A user pulls this lever to slacken a sanding belt. Distances are from the crank's axis, measured along the lever.

- Inner end: a holder with an M8 thread, which leans 14° from square to the axis. The holder's outer face is at 21 mm, and a crank journal of 11 mm radius lies inside. A thin M8 nut, 4 mm high, sits on the face.
- Outer end: a plastic grip 46 mm long, with an M8 thread 16 mm deep and a 14 mm end face.
- Turning the crank takes up to 7.1 Nm, and the hand should need no more than 120 N at the grip's middle.
- Strength: 120 N at the grip's far end.
- Dry workshop, hands and dust.
- Volume: 1,000 a year.

Hand force sets the length. With the grip seated at 54 mm its middle is at 77 mm, or 75 mm square to the axis, and 7.1 Nm needs 95 N.

The weak section is the thread where it enters the holder. 120 N at the grip's end, 100 mm out, bends it with 120 x 79 = 9.5 Nm. On a 6.5 mm root that is about 350 MPa, too close to yield for free-cutting steel. So the lever is 42CrMo4, which yields above 650 MPa when hardened and tempered.

It is turned from bar and threaded M8 at both ends. The inner thread starts at 12.5 mm, where the edge of its leaning end is still about 0.4 mm clear of the journal, and runs to 30 mm, past the nut. A 10 mm shank between the threads gives the grip a shoulder. A short relief beside that shoulder lets the grip screw fully home. The steel is blackened.

The model, in CadQuery:

```python
"""Tension lever."""

import cadquery as cq

LEVER_Z = (12.5, 30, 54, 67)

TENSION_LEVER = [(LEVER_Z[0], 3.2), (LEVER_Z[0] + 0.8, 4), (LEVER_Z[1], 4), (LEVER_Z[1], 5), (LEVER_Z[2], 5),
                 (LEVER_Z[2], 3.2), (LEVER_Z[2] + 2, 3.2), (LEVER_Z[2] + 2, 4), (LEVER_Z[3] - 0.8, 4), (LEVER_Z[3], 3.2)]

result = (
    cq.Workplane("XY")
    .polyline([(LEVER_Z[0], 0), *TENSION_LEVER, (LEVER_Z[3], 0)])
    .close()
    .revolve(360, (0, 0, 0), (1, 0, 0))
)
```
